This part closes the shaft end of an outdoor wind generator (IP54, −20 to 130 °C, 1,500 a year), holds the bearing that takes 900 N of rearward thrust and about 350 N of weight, and passes up to 143 N m from housing to foot. Measured outward from the housing's end face, a 145 H7 bore 10.5 mm deep with a 142 × 1.5 O-ring centres it within 0.05 mm, a 35 × 72 × 17 bearing lies from −7 to +10 mm with a DIN 472 circlip behind it, the shaft's DIN 471 circlip, put on from outside and 46.2 mm across when spread, lies from +10 to +11.5 mm, and a 35 × 52 × 7 lip seal runs in front. Eight M6 bolts at up to 7.4 kN stand evenly on a 158 mm circle, the first 22.5° above horizontal, and the lower four clamp a foot cut out to 71.5 mm radius; the turbine's hub starts at +23 mm, the rotor at −16, and live coil ends reach 67.8 mm radius in the bore and 64 mm at their top, at +5.

The bearing has to sit true to the housing's bore, so I start with the fits. Spigot, bearing seat and circlip groove all face the housing, and one chucking can turn them together. The body is gravity die cast in A356, since cutting it from a solid disc of 180 × 35 mm would turn most of the metal into chips.

The 144.96 mm spigot has 5 mm of plain land ahead of the O-ring groove, which centres the cover before the ring enters. Thrust presses the bearing on its circlip; the groove is 1.5 mm deep and sees 900 / (π × 73.5 × 1.5) = 2.6 MPa.

The web is 4.5 mm thick and grows to about 7.5 mm at the bearing boss, where the load enters. Its hollow leaves 2.5 mm above the coil ends. The seal's boss stops at 21 mm, 2 mm short of the turbine's hub.

The rim is 6 mm thick, with 4 mm counterbores for the upper bolts. It stays flat below for the foot, whose cut-out clears the raised middle, which starts at 71.3 mm radius.

The part in CadQuery (millimetres):

```python
"""Front cover: z counts outward from the housing's end face, and +y is up. Only FRONT_BEARING_X counts from the housing's middle."""

from math import copysign, cos, radians, sin, tan
import cadquery as cq

HOUSING_L = 160
BOLTS = 8
BOLT_PITCH = 360 / BOLTS
BOLT_ANGLES = [BOLT_PITCH * (k + 0.5) for k in range(BOLTS)]
UPPER_BOLTS, LOWER_BOLTS = BOLT_ANGLES[: BOLTS // 2], BOLT_ANGLES[BOLTS // 2 :]
BOLT_CIRCLE_R = 79
BOLT_HOLE_D = 6.6  # in covers and feet, ISO 273 medium
BORE_D = 145  # H7, the housing's bore, which takes the spigot
LEAD_IN, LEAD_IN_L = 0.5, 1.5  # at every seat
COVER_D = 180
FRONT_RIM_T = 6
RIM_EDGE_R = 0.8
SPOT_FACE_D = 13
HEAD_SINK = 4
SPIGOT_D = BORE_D - 0.04
SPIGOT_L, SPIGOT_INSIDE_R = 10, 69.7  # a plain land of 5 centres the cover before the O-ring enters
O_GROOVE_D, O_GROOVE_W, O_GROOVE_H = 142.6, 2, -4  # 20 % squeeze
PANEL_FOOT_R, PANEL_TOP_R = 70, 67.5  # the cover's raised middle
FRONT_PANEL_H = 12
DISH_FOOT_R, DISH_FOOT_H, DISH_LEAN = 69.3, 0.5, 35  # its hollow, over the coil ends
WEB_T = 4.5
FRONT_WEB_H = FRONT_PANEL_H - WEB_T
CONE_FOOT_R = 62  # from here the front web thickens toward its boss
CAST_R, CAST_EDGE_R = 3, 2
BOSS_TAPER, BOSS_CHAMFER = 1, 1
FRONT_BOSS_R, FRONT_BOSS_H, FRONT_BOSS_IN = 42, 16.5, 14
SEAL_BOSS_R, SEAL_BOSS_H = 32, 21
RING_RELIEF_D, RING_RELIEF = 64, 1.5  # the shoulder touches the outer ring only
SEAL_STOP_D, SEAL_SEAT_L = 48, 7.5
FRONT_BEARING = (35, 72, 17, 46.8)  # 6207-2Z C3: bore, outside, width, inner ring
FRONT_BEARING_X = 73
SEAL_OD = 52
BORE_CLIP = dict(groove=75, slot=2.65, t=2.5, lug=7.8, back=6.4, hole=3, gap=9.6)  # DIN 472 72
CLIP_SEAT_H = FRONT_BEARING_X - HOUSING_L / 2
FRONT_FLOOR_H = CLIP_SEAT_H + FRONT_BEARING[2]
SEAL_FLOOR_H = SEAL_BOSS_H - SEAL_SEAT_L


def polar(radius, angle):
    return radius * cos(radians(angle)), radius * sin(radians(angle))


def profile(*corners):
    """A closed outline through (u, v) or (u, v, corner radius)."""
    points = [corner[:2] for corner in corners]
    sketch = cq.Sketch().polygon([*points, points[0]])
    for u, v, *radius in corners:
        if radius:
            sketch = sketch.reset().vertices(cq.selectors.NearestToPointSelector((u, v, 0))).fillet(radius[0])
    return sketch.reset()


def dish_top_r(web_h):
    return DISH_FOOT_R - (web_h - DISH_FOOT_H) * tan(radians(DISH_LEAN))


def cover_hollow(boss_r, boss_in, web_h):
    """As cast: from the bearing boss's inner end, under the web, to the spigot's end."""
    return [(boss_r, -boss_in), (boss_r + BOSS_TAPER, web_h, CAST_R), (dish_top_r(web_h), web_h, CAST_R),
            (DISH_FOOT_R, DISH_FOOT_H, CAST_R), (SPIGOT_INSIDE_R, -SPIGOT_L)]


def cover_spigot():
    return [(SPIGOT_D / 2 - LEAD_IN, -SPIGOT_L), (SPIGOT_D / 2, -SPIGOT_L + 2 * LEAD_IN), (SPIGOT_D / 2, 0)]


def cover_rim(rim_t, panel_h):
    """From the joint face round the rim and up onto the panel."""
    return [(COVER_D / 2, 0), (COVER_D / 2, rim_t, RIM_EDGE_R), (PANEL_FOOT_R, rim_t, CAST_EDGE_R), (PANEL_TOP_R, panel_h, CAST_R)]


def boss_end(radius, foot, top):
    """A cast flank, whose end is faced and chamfered."""
    return [(radius + BOSS_TAPER, foot, CAST_R), (radius, top - BOSS_CHAMFER), (radius - BOSS_CHAMFER, top)]


def bore_seat(d, mouth, floor):
    """From its lead-in to its floor."""
    return [(d / 2 + LEAD_IN, mouth), (d / 2, mouth + copysign(LEAD_IN_L, floor - mouth)), (d / 2, floor)]


def front_bore():
    """Bearing seat, 72 H7, and the relief behind it, as far as the seal's stop."""
    back = FRONT_FLOOR_H + RING_RELIEF
    return [*bore_seat(FRONT_BEARING[1], -FRONT_BOSS_IN, FRONT_FLOOR_H), (RING_RELIEF_D / 2, FRONT_FLOOR_H), (RING_RELIEF_D / 2, back), (SEAL_STOP_D / 2, back)]


def front_bosses():
    return [(CONE_FOOT_R, FRONT_PANEL_H, CAST_R), *boss_end(SEAL_BOSS_R, FRONT_BOSS_H, SEAL_BOSS_H)]


def ring_groove(inside, outside, start, width):
    return cq.Workplane("XY", origin=(0, 0, start)).circle(outside / 2).circle(inside / 2).extrude(width)


def o_ring_groove():
    return ring_groove(O_GROOVE_D, BORE_D, O_GROOVE_H, O_GROOVE_W)


def bolt_places(angles):
    return [polar(BOLT_CIRCLE_R, angle) for angle in angles]


slot = BORE_CLIP["slot"]
outline = [
    *cover_hollow(FRONT_BOSS_R, FRONT_BOSS_IN, FRONT_WEB_H), *cover_spigot(), *cover_rim(FRONT_RIM_T, FRONT_PANEL_H), *front_bosses(),
    *bore_seat(SEAL_OD, SEAL_BOSS_H, SEAL_FLOOR_H), (SEAL_STOP_D / 2, SEAL_FLOOR_H),  # DIN 3760 seal seat, 52 H8
    *reversed(front_bore()),
]
rim_face = cq.Workplane("XY", origin=(0, 0, FRONT_RIM_T))
cover = (
    cq.Workplane("XZ")
    .placeSketch(profile(*outline))
    .revolve(360, (0, 0, 0), (0, 1, 0))
    .cut(o_ring_groove())
    .cut(ring_groove(RING_RELIEF_D, BORE_CLIP["groove"], CLIP_SEAT_H - slot, slot))  # DIN 472
    .copyWorkplane(rim_face)
    .pushPoints(bolt_places(UPPER_BOLTS))
    .cboreHole(BOLT_HOLE_D, SPOT_FACE_D, HEAD_SINK)
    .copyWorkplane(rim_face)
    .pushPoints(bolt_places(LOWER_BOLTS))
    .hole(BOLT_HOLE_D)
)

result = cover
```
